- Frame of a robot's outer arm, 500 a year. Lengths run from the elbow axis, heights from the spline nut's seat.
- Elbow reducer, from below: ring 110, face at 20, twelve M4 on a 102 circle. Motor adapter, from above: spigot 64, face at 32, four M4 on 78.
- Spline nut at 450: body 56, flange 72, six M4 from below on 64.
- At height 48: three drive mounts at 116.9, 216.6 and 318.7, M5 at ±43 across and ±22, ±30, ±22 along; and the screw nut's bracket, M4 at (31.8, ±31.8) and (−62, ±43) from the nut. Both nuts share one shaft.
- A 15 mm belt runs at 9 to 24 high, from a pinion at 216.6, with 26 mm flanges and an end washer that reaches down to 4, to a pulley at 450 with 80 mm flanges. Above the pinion, on its shaft, turns a second pulley, whose 80 mm flange reaches down to 28. This shaft slides 2.5 either way along the arm, to tension the belt.
- Cover and cable bridge rest at 60: the cover on four M3, at (234.1, ±62.7) and (495.3, ±32.9); the bridge on four M4, at 5 and 55 along and ±63 across. An M4 earth screw stands there too, at −65.
- The lower arm's top is at −12; its stop screws, 73.5 from the axis, rise to −4.
- Load: 507 N vertically at 450.

Seats at several heights inside a tapering plan call for a casting. A356 in sand suits 500 a year, with 2° draft, nominal 6 mm walls and 2 mm of stock on the faces to be milled.

The shape is an open tray, so drives and belts go in from above. Its walls carry the load: 507 × 0.45 = 228 N m, and two walls of 6 × 60 mm alone would see about 32 MPa. They flare out to a rim at height 60 for the cover. A thick deck over the elbow holds reducer and motor, and low ribs stiffen the floor ahead of it.

The rim is milled first, as datum, in one set-up with the spline nut's bore and face and the bracket's pads. That keeps both nuts parallel. The deck's top, which seats the motor adapter, faces up and is milled in the same set-up. The reducer's seat and the adapter's bore follow together, with the frame lying on its rim.

Castings scatter, so the belt's path is milled too. A pad under the belly restores 1.5 mm where the pinion's pocket thins the floor. A lug below the elbow meets the stop screws.

The model, in CadQuery:

```python
"""Second arm. The rim is the datum. It is cut in one set-up with the spline nut's bore and face and the pads of the screw nut's bracket, and with the deck's face for the motor adapter; the reducer's seat and the adapter's bore are cut with the frame lying on it."""

import math
import cadquery as cq

ARM2_LENGTH = 450
ARM1_Z, ARM2_Z = 192, 277  # undersides above the mounting face
LEAD_IN = 0.5
PITCH = {3: 0.5, 4: 0.7, 5: 0.8, 6: 1, 8: 1.25, 12: 1.75, 20: 1, 32: 1.5}
CLEARANCE = {3: 3.4, 4: 4.5, 5: 5.5, 6: 6.6, 8: 9, 12: 13.5}  # ISO 273
DRILL_POINT = 140
SIZE_25 = dict(d=110, pcd=102, neck=85, neck_pcd=77, screw=4, h=34, ring=12, flange=3, cup=63, teeth=11)
RING_SCREWS = 12
ELBOW_ADAPTER = dict(d=88, t=10, spigot=64, spigot_h=8, pcd=78, screw=4, thread=None)
ARM1_H = 73
ARM1_SEAT = 2
RIM_R, NOSE_R, RIM_Z, RIM_H, FLARE_H, FLARE_W = 75, 61, 60, 8, 7, 10
FRAME_DRAFT, FRAME_EDGE, FLARE_BLEND, RIM_BLEND = 2, 3, 5, 2.5
ELBOW_BOSS_R, ELBOW_BOSS_ROOT_R, ELBOW_BOSS_H, ELBOW_BOSS_BLEND = 60.5, 63.3, 11, 2
LUG_LENGTH, LUG_W, LUG_H, LUG_R = 78, 38, 9, 4
NOSE_BOSS_R, NOSE_TIP_R, NOSE_BOSS_H = 48, 40, 17
SCOOP_FROM, SCOOP_FULL, SCOOP_TO, SCOOP_DEPTH, SCOOP_H, SCOOP_SLOPE = 29, 86, 318, 10, 28, 25
BELLY_PADS = {213: (56, 80, 1.5), 390: (36, 88, 1)}  # by their place along the arm
FRAME_WALL, STOCK, DECK_Z, DECK_R, DECK_SPOT_D, RIB_T, RIB_H, RIB_X = 6, 2, 32, 62, 92, 5, 14, 163
DECK_THREAD, ARM_EARTH_AT = 7.5, (-65, 0)  # the deck roofs the reducer's grease, so these threads are blind
ROOT_R, DRAINS = 2.5, [(x, j * y) for x, y in ((118, 18), (364, 38)) for j in (-1, 1)]  # they also clamp the casting on the mill
PAD_Z, PAD_Y, PAD_R, PAD_THREAD, RIM_THREAD, POCKET_HALF, POCKET_FROM, POCKET_R = 48, 43, 7, 12.5, 8, 49.5, 72, 8
PINION_POCKET_D, PINION_POCKET_Z = 34, 2.5
BELT_WAY_Z, IDLER_ROOM_D, IDLER_ROOM_Z = 5, 86, 25  # milled, so that the casting's scatter can't reach the spline belt or a flange
NUT_D = 56
NUT_PCD = 64
NUT_SPOT_D = 82
GT3 = dict(name="3GT", pitch=3, line=0.38, back=1.2, depth=1.14, root=0.85, tip=0.25)
GT5 = dict(name="5GT", pitch=5, line=0.57, back=1.5, depth=1.93, root=1.44, tip=0.42)
SMALL_FLANGE = (50, 62)
LARGE_FLANGE = (68, 80)
LIFT_BELT = dict(GT3, small=32, large=60, length=402, width=9, z=30, flange=SMALL_FLANGE)
ROLL_BELT = dict(GT3, small=22, large=80, length=360, width=9, z=30, flange=LARGE_FLANGE)
SPLINE_BELT = dict(GT5, small=14, large=48, length=625, width=15, z=9, flange=LARGE_FLANGE)
MOTOR_MOUNT, HOLDER_MOUNT = dict(length=66, pitch=44), dict(length=82, pitch=60)
BRACKET_SCREW_R = 45
BRACKET_SCREW_ANGLE = 45
BRACKET_PAD_R = 5
BRACKET_REAR_SCREWS = [(-62, -PAD_Y), (-62, PAD_Y)]
NOTCH_IN = 5
NOTCH_X = 232
NOTCH_ANGLE = 36
GATE_X, GATE_W, GATE_RELIEF = 190, 2.2, (10, 0.7)  # the cover is moulded; its gate lies under its edge, and the gate's scar stands in a spot face of the frame: diameter and depth
BRIDGE_SCREWS = [(x, y) for x in (5, 55) for y in (-63, 63)]
SIDE_SLOPE = math.degrees(math.asin((RIM_R - NOSE_R) / ARM2_LENGTH))
ELBOW_SEAT_Z = ARM1_Z + ARM1_H - ARM1_SEAT - ARM2_Z
ELBOW_RING_Z = ELBOW_SEAT_Z + SIZE_25["h"]


def tan(degrees):
    return math.tan(math.radians(degrees))


def polar(r, degrees):
    return r * math.cos(math.radians(degrees)), r * math.sin(math.radians(degrees))


def circle_of(pcd, count, start=0):
    return [polar(pcd / 2, start + 360 * k / count) for k in range(count)]


def shifted(points, by):
    return [(x + by[0], y + by[1]) for x, y in points]


def beside(x, y):
    """A point given along and square to the arm's left or right side."""
    turn = math.radians(-math.copysign(SIDE_SLOPE, y))
    return x * math.cos(turn) - y * math.sin(turn), x * math.sin(turn) + y * math.cos(turn)


def pitch_r(belt, pulley):
    return belt[pulley] * belt["pitch"] / math.tau


def mount_screws(mount):
    return [(i * mount["pitch"] / 2, j * PAD_Y) for i in (-1, 1) for j in (-1, 1)]


def centres(belt):
    """Distance between the two pulleys of a stock belt."""
    small, large = pitch_r(belt, "small"), pitch_r(belt, "large")
    free = belt["length"] - math.pi * (small + large)
    return round((free + math.sqrt(free**2 - 8 * (large - small) ** 2)) / 4, 1)


nose = (ARM2_LENGTH, 0)
LIFT_X = ARM2_LENGTH - centres(LIFT_BELT)
IDLER_X = ARM2_LENGTH - centres(SPLINE_BELT)
ROLL_X = IDLER_X - centres(ROLL_BELT)
PADS = [(x + dx, y) for x, mount in ((ROLL_X, MOTOR_MOUNT), (IDLER_X, HOLDER_MOUNT), (LIFT_X, MOTOR_MOUNT)) for dx, y in mount_screws(mount)]
BRACKET_SCREWS = [polar(BRACKET_SCREW_R, j * BRACKET_SCREW_ANGLE) for j in (-1, 1)] + BRACKET_REAR_SCREWS
NOTCHES = shifted([polar(NOSE_R - NOTCH_IN, j * NOTCH_ANGLE) for j in (-1, 1)], nose)
NOTCHES += [beside(NOTCH_X, j * (RIM_R - NOTCH_IN)) for j in (-1, 1)]
GATE_AT = beside(GATE_X, GATE_W / 2 - RIM_R)


def lathe(*points, x=0):
    """Half a section, as (radius, height), revolved about the upright axis at x."""
    return cq.Workplane("XZ", origin=(x, 0, 0)).polyline(points).close().revolve(360, (0, 0, 0), (0, 1, 0))


def drilled(*points):
    """A hole of one half section, down from the origin."""
    return lathe((0, points[0][1]), *points).val()


def tap_drill(size):
    return round(size - PITCH[size] + 0.01, 1)


def tap_drill_depth(size, depth):
    return depth + 2 * PITCH[size]


def plain_hole(d, depth):
    return drilled((d / 2, 0), (d / 2, -depth), (0, -depth))


def seat(d, depth):
    """A bore with its lead-in."""
    return drilled((d / 2 + LEAD_IN, 0), (d / 2, -LEAD_IN), (d / 2, -depth), (0, -depth))


def tapped_hole(size, depth):
    """A blind thread, with its deeper tap drill."""
    core, floor = tap_drill(size) / 2, tap_drill_depth(size, depth)
    return drilled((size / 2, 0), (size / 2, -depth), (core, -depth), (core, -floor), (0, -floor - core / tan(DRILL_POINT / 2)))


def from_above(z, hole, points=((0, 0),)):
    return cq.Compound.makeCompound([hole.moved(cq.Location((x, y, z))) for x, y in points])


def from_below(z, hole, points=((0, 0),)):
    return cq.Compound.makeCompound([hole.moved(cq.Location((x, y, z), (1, 0, 0), 180)) for x, y in points])


def oval(rear_r, nose_r, length=ARM2_LENGTH, origin=(0, 0, 0)):
    """Two circles and their tangents: the second arm's plan, or a belt's."""
    slope = math.degrees(math.asin((rear_r - nose_r) / length))
    (ax, ay), (bx, by) = polar(rear_r, 90 - slope), polar(nose_r, 90 - slope)
    return (
        cq.Workplane("XY", origin=origin)
        .moveTo(ax, -ay)
        .lineTo(length + bx, -by)
        .threePointArc((length + nose_r, 0), (length + bx, by))
        .lineTo(ax, ay)
        .threePointArc((-rear_r, 0), (ax, -ay))
        .close()
    )


def oval_loft(levels, length=ARM2_LENGTH):
    """Straight walls through ovals, each as (rear radius, nose radius, height)."""
    return cq.Solid.makeLoft([oval(rear_r, nose_r, length, (0, 0, z)).val() for rear_r, nose_r, z in levels], True)


def arm_loft(*levels):
    """Straight walls through the arm's plan, at each (inset, height)."""
    return cq.Workplane(obj=oval_loft([(RIM_R - inset, NOSE_R - inset, z) for inset, z in levels]))


def scoop(grow):
    """The steps along the frame's left and right sides, each square to its side; grown by the wall, what backs them."""
    skin = RIM_R - FLARE_W - (RIM_Z - RIM_H - FLARE_H) * tan(FRAME_DRAFT)
    floor, out = skin - SCOOP_DEPTH - grow, skin + 4
    ramp = SCOOP_DEPTH / (SCOOP_FULL - SCOOP_FROM)
    top = SCOOP_H + grow - SCOOP_DEPTH * tan(SCOOP_SLOPE)
    # the plan is drawn at the foot, where the draft has widened it
    widen = ELBOW_BOSS_H * tan(FRAME_DRAFT)
    full, end = SCOOP_FULL - widen * math.tan(math.atan(ramp) / 2), SCOOP_TO + grow + widen
    foot, reach = floor - widen, out + 4
    section = (
        cq.Workplane("YZ")
        .polyline([(floor - 5, -ELBOW_BOSS_H), (out, -ELBOW_BOSS_H), (out, top + (out - floor) * tan(SCOOP_SLOPE)), (floor - 5, top - 5 * tan(SCOOP_SLOPE))])
        .close()
        .extrude(ARM2_LENGTH, both=True)
    )
    left = (
        cq.Workplane("XY", origin=(0, 0, -ELBOW_BOSS_H))
        .polyline([(full, foot), (end, foot), (end, reach), (full - (reach - foot) / ramp, reach)])
        .close()
        .extrude(ELBOW_BOSS_H + PAD_Z, taper=FRAME_DRAFT)
        .intersect(section)
        .edges()
        .filter(lambda e: e.Center().y < out - 0.1 and e.Center().z > 1 - ELBOW_BOSS_H)
        .fillet(2.5 + grow / 2)
        .rotate((0, 0, 0), (0, 0, 1), -SIDE_SLOPE)
    )
    return left.mirror("XZ", union=True)


def belly_pad(x, length, width, corner_r, height, draft):
    """A rounded pad, down from the frame's underside."""
    plan = cq.Sketch().rect(length, width).vertices().fillet(corner_r)
    return cq.Workplane(cq.Plane((x, 0, 0), (1, 0, 0), (0, 0, -1))).placeSketch(plan).extrude(height, taper=draft)


def frame_outside():
    """The casting's outside, with stock under both bosses."""
    flare_z = RIM_Z - RIM_H - FLARE_H
    body = arm_loft(
        (FLARE_W + flare_z * tan(FRAME_DRAFT), 0),
        (FLARE_W, flare_z),
        (RIM_H * tan(FRAME_DRAFT), RIM_Z - RIM_H),
        (0, RIM_Z),
    )
    body = body.faces("<Z").edges().fillet(FRAME_EDGE)
    for z, radius in ((flare_z, FLARE_BLEND), (RIM_Z - RIM_H, RIM_BLEND)):
        body = body.edges().filter(lambda e: abs(e.Center().z - z) < 0.1).fillet(radius)
    body = body.cut(scoop(0))

    low = -ELBOW_BOSS_H - STOCK
    body = body.union(lathe((0, low), (ELBOW_BOSS_R, low), (ELBOW_BOSS_ROOT_R, FRAME_EDGE), (0, FRAME_EDGE)))

    def at_boss_root(edge):
        ends = edge.startPoint(), edge.endPoint()
        return all(ELBOW_BOSS_R + 2 < math.hypot(p.x, p.y) < ELBOW_BOSS_ROOT_R - 0.1 for p in ends)

    body = body.edges().filter(at_boss_root).fillet(ELBOW_BOSS_BLEND)

    body = body.union(belly_pad(LUG_LENGTH - LUG_W / 2, LUG_W, LUG_W, LUG_R, LUG_H, FRAME_DRAFT))
    for x, (length, width, height) in BELLY_PADS.items():
        body = body.union(belly_pad(x, length, width, 6, height, 10))

    lean = (NOSE_BOSS_R - NOSE_TIP_R) / NOSE_BOSS_H
    nose_boss = lathe(
        (0, -NOSE_BOSS_H - STOCK),
        (NOSE_TIP_R - STOCK * lean, -NOSE_BOSS_H - STOCK),
        (NOSE_BOSS_R + 1, -2),
        (NOSE_BOSS_R + 1.2, FRAME_EDGE),
        (0, FRAME_EDGE),
        x=ARM2_LENGTH,
    )
    return body.union(nose_boss)


def rooted(*bosses):
    """Bosses or ribs, filleted into the tray's floor."""
    return (
        cq.Workplane("XY")
        .box(3 * ARM2_LENGTH, 3 * RIM_R, FRAME_WALL, centered=(True, True, False))
        .union(cq.Compound.makeCompound(bosses))
        .edges(cq.selectors.BoxSelector((-RIM_R, -1.3 * RIM_R, FRAME_WALL - 0.1), (ARM2_LENGTH + RIM_R, 1.3 * RIM_R, FRAME_WALL + 0.1)))
        .fillet(ROOT_R)
    )


def deck():
    height = DECK_Z + STOCK
    return [cq.Solid.makeCone(DECK_R + height * tan(FRAME_DRAFT), DECK_R, height)]


def pads():
    """The screws' pads, each run out into the wall."""
    height = PAD_Z + STOCK
    foot = height * tan(FRAME_DRAFT)

    def pad(r, length):
        return oval_loft([(r + foot, r + foot, 0), (r, r, height)], length)

    side_pad, nose_pad = pad(PAD_R, PAD_R * 4), pad(BRACKET_PAD_R, BRACKET_PAD_R * 2)
    places = [cq.Location((x, y, 0), (0, 0, 1), math.copysign(90, y)) for x, y in PADS + shifted(BRACKET_REAR_SCREWS, nose)]
    nose_places = [
        cq.Location((ARM2_LENGTH + x, y, 0), (0, 0, 1), math.copysign(BRACKET_SCREW_ANGLE, y))
        for x, y in (polar(BRACKET_SCREW_R, j * BRACKET_SCREW_ANGLE) for j in (-1, 1))
    ]
    return [side_pad.moved(place) for place in places] + [nose_pad.moved(place) for place in nose_places]


def rib_plan(grow, z):
    """A rib across the tray and one back to the deck, with rounded inner corners."""
    half, end, corner_r = RIB_T / 2 + grow, RIM_R + grow, 2 * FRAME_EDGE - grow
    rear, front = RIB_X - half, RIB_X + half
    return (
        cq.Workplane("XY", origin=(0, 0, z))
        .moveTo(-grow, -half)
        .lineTo(rear - corner_r, -half)
        .tangentArcPoint((rear, -half - corner_r), relative=False)
        .lineTo(rear, -end)
        .lineTo(front, -end)
        .lineTo(front, end)
        .lineTo(rear, end)
        .lineTo(rear, half + corner_r)
        .tangentArcPoint((rear - corner_r, half), relative=False)
        .lineTo(-grow, half)
        .close()
        .val()
    )


def ribs():
    return [cq.Solid.makeLoft([rib_plan(RIB_H * tan(FRAME_DRAFT), 0), rib_plan(0, RIB_H)], True)]


def frame_room():
    """What the core leaves free inside the casting: the tray, less its deck, pads and ribs."""
    flare_z, top = RIM_Z - RIM_H - FLARE_H, RIM_Z + STOCK
    inset = FLARE_W + FRAME_WALL
    return (
        arm_loft(
            (inset + (flare_z - FRAME_WALL) * tan(FRAME_DRAFT), FRAME_WALL),
            (inset - (top - flare_z) * tan(FRAME_DRAFT), top),
        )
        .faces("<Z")
        .edges()
        .fillet(FRAME_EDGE)
        .cut(scoop(FRAME_WALL))
        .cut(rooted(*deck()))
        .cut(rooted(*pads()))
        .cut(rooted(*ribs()))
    )


def pad_pocket():
    return (
        cq.Workplane("XY", origin=(0, 0, PAD_Z))
        .moveTo(ARM2_LENGTH, -POCKET_HALF)
        .threePointArc((ARM2_LENGTH + POCKET_HALF, 0), (ARM2_LENGTH, POCKET_HALF))
        .lineTo(POCKET_FROM, POCKET_HALF)
        .lineTo(POCKET_FROM, -POCKET_HALF)
        .close()
        .extrude(RIM_Z - PAD_Z)
        .edges("|Z and <X")
        .fillet(POCKET_R)
    )


def belt_way():
    """Round the spline belt, from the pinion's pocket to the spline nut's."""
    return oval(PINION_POCKET_D / 2, NUT_SPOT_D / 2, centres(SPLINE_BELT), (IDLER_X, 0, BELT_WAY_Z)).extrude(PAD_Z)


frame = (
    frame_outside()
    .cut(frame_room())
    # faces and seats, from below
    .cut(from_below(-NOSE_BOSS_H - STOCK, plain_hole(2 * NOSE_BOSS_R, STOCK), [nose]))
    .cut(from_below(-ELBOW_BOSS_H - STOCK, plain_hole(2 * RIM_R, STOCK)))
    .cut(from_below(0, plain_hole(CLEARANCE[5], FRAME_WALL), DRAINS))
    .cut(from_below(-ELBOW_BOSS_H, seat(SIZE_25["d"], ELBOW_BOSS_H + ELBOW_RING_Z)))
    .cut(from_below(ELBOW_RING_Z, plain_hole(4, DECK_Z + STOCK - ELBOW_RING_Z), circle_of(SIZE_25["pcd"], RING_SCREWS, 15)))
    .cut(from_below(-NOSE_BOSS_H, plain_hole(CLEARANCE[4], NOSE_BOSS_H), shifted(circle_of(NUT_PCD, 6), nose)))
    # from above
    .cut(pad_pocket())
    .cut(from_above(DECK_Z + STOCK, plain_hole(DECK_SPOT_D, STOCK)))
    .cut(from_above(DECK_Z, seat(ELBOW_ADAPTER["spigot"], DECK_Z - ELBOW_RING_Z)))
    .cut(from_above(DECK_Z, tapped_hole(4, DECK_THREAD), circle_of(ELBOW_ADAPTER["pcd"], 4)))
    .cut(from_above(PAD_Z, plain_hole(NUT_SPOT_D, PAD_Z), [nose]))
    .cut(from_above(FRAME_WALL, plain_hole(PINION_POCKET_D, FRAME_WALL - PINION_POCKET_Z), [(IDLER_X, 0)]))
    .cut(belt_way())
    .cut(from_above(PAD_Z, plain_hole(IDLER_ROOM_D, PAD_Z - IDLER_ROOM_Z), [(IDLER_X, 0)]))
    .cut(from_above(0, seat(NUT_D, NOSE_BOSS_H), [nose]))
    .cut(from_above(PAD_Z, tapped_hole(5, PAD_THREAD), PADS))
    .cut(from_above(PAD_Z, tapped_hole(4, PAD_THREAD), shifted(BRACKET_SCREWS, nose)))
    .cut(from_above(RIM_Z, tapped_hole(4, RIM_THREAD), [*BRIDGE_SCREWS, ARM_EARTH_AT]))
    .cut(from_above(RIM_Z, tapped_hole(3, RIM_THREAD), NOTCHES))
    .cut(from_above(RIM_Z, plain_hole(*GATE_RELIEF), [GATE_AT]))
)

result = frame
```
